Behind an upright copper bar, 150 mm high and 10 mm thick, something must take the pull of two M12 bolts that clamp a thyristor stack to the bar's other face with 24 kN in all. The bolts come through the bar 50 mm above and below the stack's axis and are tightened from the far side only; their ends reach 27.5 mm behind the bar, and the force arrives from a 47 mm pole face through a 30 mm copper block. At the front stack an insulator stands 47 mm beside the axis, and with six stacks in a cabinet the need is 1,200 a year.

Since the bolts are turned from the far side, I tap this piece M12 and do without nuts that would have to be held behind the bar. A thickness of 20 mm gives 20 mm of thread, and the bolt ends stand 7.5 mm out of it.

It bends between the bolts. Suppose that block and bar didn't spread the force at all: half of a 47 mm face acts 10 mm from the axis, so each bolt's 12 kN has a lever of 40 mm. A section of 40 x 20 mm has 2,667 mm3, which gives 12,000 x 40 / 2,667 = 180 MPa. C45 yields above 300 MPa without hardening.

The length of 130 mm leaves 15 mm beyond each bolt's axis and stays within the bar's height. At 40 mm wide the yoke clears the insulator by 27 mm. It is sawn from flat bar, drilled and tapped, with no other machining.

The model, in FreeCAD:

```python
"""Clamp yoke, drawn lying flat: y is up in the cabinet, and z runs along the stack's axis toward the copper bar."""

import FreeCAD as App
import Part
from FreeCAD import Vector

CLAMP_L = 130
CLAMP_W = 40
CLAMP_YOKE_T = 20
CLAMP_PITCH = 100
BOTH = (-1, 1)


def clamp_bar(w, t, hole):
    bar = Part.makeBox(w, CLAMP_L, t, Vector(-w / 2, -CLAMP_L / 2, 0))
    holes = [Part.makeCylinder(hole / 2, t, Vector(0, s * CLAMP_PITCH / 2, 0)) for s in BOTH]
    return bar.cut(holes)


yoke = clamp_bar(CLAMP_W, CLAMP_YOKE_T, 12)

result = yoke
Part.show(result)
```
